At the ends of a loader's travel and lift, this part holds a rubber-like buffer that catches the moving axis. The buffer has an M10 stud 28 mm long and pushes along the mounting face with up to 24 kN; it is 50 or 70 mm across, and the 70 mm size, which sits where the mounting face is raised 15.9 mm, must stay clear of the surface below. The mounting face has two M12 threads 64 mm apart, in a line square to the push. On the raised face another plate passes 66 mm above it, and screw heads must clear that too. Yearly need: 160.

One block has to suit both buffers. The 70 mm one needs its axis at least 35 - 15.9 = 19.1 mm above the mounting face, so I take 50.8 mm flat bar and put the M10 thread at its middle, 25.4 up. The buffer then clears the surface by 6.3 mm. With 12 mm screw heads the block stands 62.8 mm high, 3 mm under the passing plate.

The push tips the block about its edge. It is 38.1 mm thick, so the screws pull with 24 x 25.4 / 19 = 32 kN, or 16 kN each. With 12 kN of shear beside it, an M12 sees about 310 MPa, half of what class 8.8 yields at. The same thickness gives the 28 mm stud full thread.

The length of 100 mm leaves 18 mm beyond each screw's centre. Sawn S235 bar needs only two 13.5 mm holes, one thread and blackening.

The model, in CadQuery:

```python
"""Stop block."""

import cadquery as cq

CLEAR = {4: 4.5, 5: 5.5, 6: 6.6, 8: 9, 10: 11, 12: 13.5, 16: 17.5, 20: 22}
STOP_L, STOP_D, STOP_T, STOP_SCREW_X = 100, 50.8, 38.1, 32


def flat_bar(length, width, height):
    """Sawn bar along x, lying on z = 0."""
    return cq.Workplane("XY").box(length, width, height, centered=(True, True, False))


block = (
    flat_bar(STOP_L, STOP_T, STOP_D)
    .faces(">Z")
    .workplane(centerOption="CenterOfBoundBox")
    .pushPoints([(x, 0) for x in (-STOP_SCREW_X, STOP_SCREW_X)])
    .hole(CLEAR[12])
    .faces(">Y")
    .workplane(centerOption="CenterOfBoundBox")
    .hole(10)
)

result = block
```
